- Keep water and dust out of a radar housing where its cable enters through the floor. Each drone has two: one stands upright, the other lies on its side, with its cable hole facing sideways. "Above" and "below" here are for the upright one.
- The housing's flat floor has an 18 mm cable hole in the middle.
- Above it, parallel to the floor and 5.8 mm away, lies the flat flange of the radar module. Two M3 screws draw it down onto fixed seats.
- A round cable socket, 14 mm across, hangs from the flange's middle through that gap. The plug must still reach it from outside.
- Screw bosses stand round the hole. The nearest leave a clear circle of 42 mm.
- The seal must not lift the flange off its seats or bend it.
- Conditions: farm spray, rain, vibration.
- Quantity: 40,000 a year.

The gap is fixed by the seats, and only two small screws close it. A solid rubber ring would push back hard and depend on an exact thickness. Closed-cell foam needs little force and passes no water through its cells.

I cut a plain ring from 8 mm sheet. In the 5.8 mm gap it is squeezed by 2.2 mm, or 28%, which takes up the tolerances of a cast floor and still leaves the foam springy.

The hole in the ring is 20 mm. It stands back 1 mm from the edge of the cable hole and 3 mm from the socket, so the plug passes freely. The outside is 36 mm, which leaves a sealing band 8 mm wide and keeps 3 mm clear of the nearest bosses.

A round ring needs no turning into place. It is bonded to the floor, so it stays centred while the module is lowered onto it.

CAD program (build123d, mm):

```python
"""Radar gasket."""

import math
from build123d import *

UP = (0, 0, 1)
CUT = Mode.SUBTRACT


def tan(degrees):
    return math.tan(math.radians(degrees))


def peg(at, d, length, along=UP, draft=0, mode=Mode.ADD):
    """A round boss or hole that starts at d and narrows by the draft."""
    plane, tip = Plane(origin=at, z_dir=along), d / 2 - length * tan(draft)
    add(Solid.make_cone(d / 2, tip, length, plane) if draft else Solid.make_cylinder(d / 2, length, plane), mode=mode)


def sleeve(outside, inside, length):
    with BuildPart() as piece:
        peg((0, 0, 0), outside, length)
        peg((0, 0, 0), inside, length, mode=CUT)
    return piece.part


RADAR_GASKET = (36, 20, 8)  # between the floor and the core's flange, round the cable's hole

result = sleeve(*RADAR_GASKET)
```
